Design the heated tube that holds a glue cartridge in a dispensing head. It passes heat to the cartridge and takes the pull of the pressurised cap. Temperature up to 200 °C; 300 a year.

Heights are from the tube's foot. An aluminium adapter has an M56 x 1.5 thread from 3 to 12 mm. The cartridge is 47 mm across and stands from 0.5 to 215.5 mm; a gloved hand needs at least 14 mm of it free. An aluminium cap with an M56 x 2 thread comes down to 190.5 mm, or 4.5 mm lower on a short cartridge, and is opened at every change.

A band heater with a 56 mm bore clamps from 23 to 163 mm. A thermocouple 1.5 mm thick must measure under the band's middle and leave above the band. An M4 set screw at 182 mm, its tip 26 mm from the axis, is there to keep the tube from turning.

Air at 7 bar on the cartridge pulls the cap up with about 1,200 N.

Both threads mate with aluminium, hot, and one is worked at every change of cartridge. Aluminium on aluminium would gall, and stainless steel conducts poorly, so I turn the tube from phosphor bronze.

The bore is 48 mm, which leaves 0.5 mm round the cartridge. The outside is 56 mm for the band. At 200 mm long the tube leaves 15.5 mm of cartridge to grip.

The lower thread is 13 mm long and ends in a 3 mm relief, 53.6 mm across. Across it, 1,200 N on 447 mm² is 2.7 MPa. The upper thread is 14 mm long, so the cap can follow a short cartridge.

The thermocouple lies in a groove 1.6 mm wide and 1.5 mm deep, from 93 mm, under the band's middle, to 168 mm. The band clamps over it without a bump.

On the opposite side is a slot 8 mm long, 4.2 mm wide and 2 mm deep. The set screw stands in it, so unscrewing the cap can't unscrew the tube.

The part in FreeCAD (millimetres):

```python
"""Liner. Its foot is at z = 22, so each z here is 22 more than the height from the foot."""

import FreeCAD as App
import Part
from FreeCAD import Vector

BACK_H = 198
LINER_D = 56
LINER_BORE = 48
LINER_Z = (22, 222)
LINER_THREADS = (13, 14)
RELIEF = 3
KEY_SLOT = (8, 4.2, 2)  # a set screw stands in this slot, so that the cap can't turn the liner: length, width and depth
BAND_Z = (45, 185)
PROBE_D = 1.5
PROBE_Z = (sum(BAND_Z) / 2, BAND_Z[1] + 5)
LINER_SET_Z = BACK_H + 6


def rod(d, z0, z1):
    return Part.makeCylinder(d / 2, z1 - z0, Vector(0, 0, z0))


def slot(x, z0, z1, width, depth):
    """An upright slot from the plane at x, with its end arcs centred at z0 and z1; depth is signed along x."""
    r = width / 2
    a, b = Vector(x, -r, z0), Vector(x, r, z0)
    c, d = Vector(x, r, z1), Vector(x, -r, z1)
    outline = Part.Wire([
        Part.Arc(a, Vector(x, 0, z0 - r), b).toShape(),
        Part.LineSegment(b, c).toShape(),
        Part.Arc(c, Vector(x, 0, z1 + r), d).toShape(),
        Part.LineSegment(d, a).toShape(),
    ])
    return Part.Face(outline).extrude(Vector(depth, 0, 0))


(foot, top), (tip, outlet) = LINER_Z, PROBE_Z
relief, groove = foot + LINER_THREADS[0], PROBE_D + 0.1

liner = rod(LINER_D, foot, top)
liner = liner.makeChamfer(1, [e for e in liner.Edges if isinstance(e.Curve, Part.Circle)])
liner = liner.cut(rod(LINER_D + 2, relief, relief + RELIEF).cut(rod(LINER_D - 2.4, relief, relief + RELIEF)))
liner = liner.cut(rod(LINER_BORE, foot, top))

length, width, depth = KEY_SLOT
key_z, reach = LINER_SET_Z - 1, (length - width) / 2
liner = liner.cut(slot(LINER_D / 2, key_z - reach, key_z + reach, width, -depth))
liner = liner.cut(slot(-LINER_D / 2, tip, outlet, groove, PROBE_D))

result = liner.removeSplitter()
Part.show(result)
```
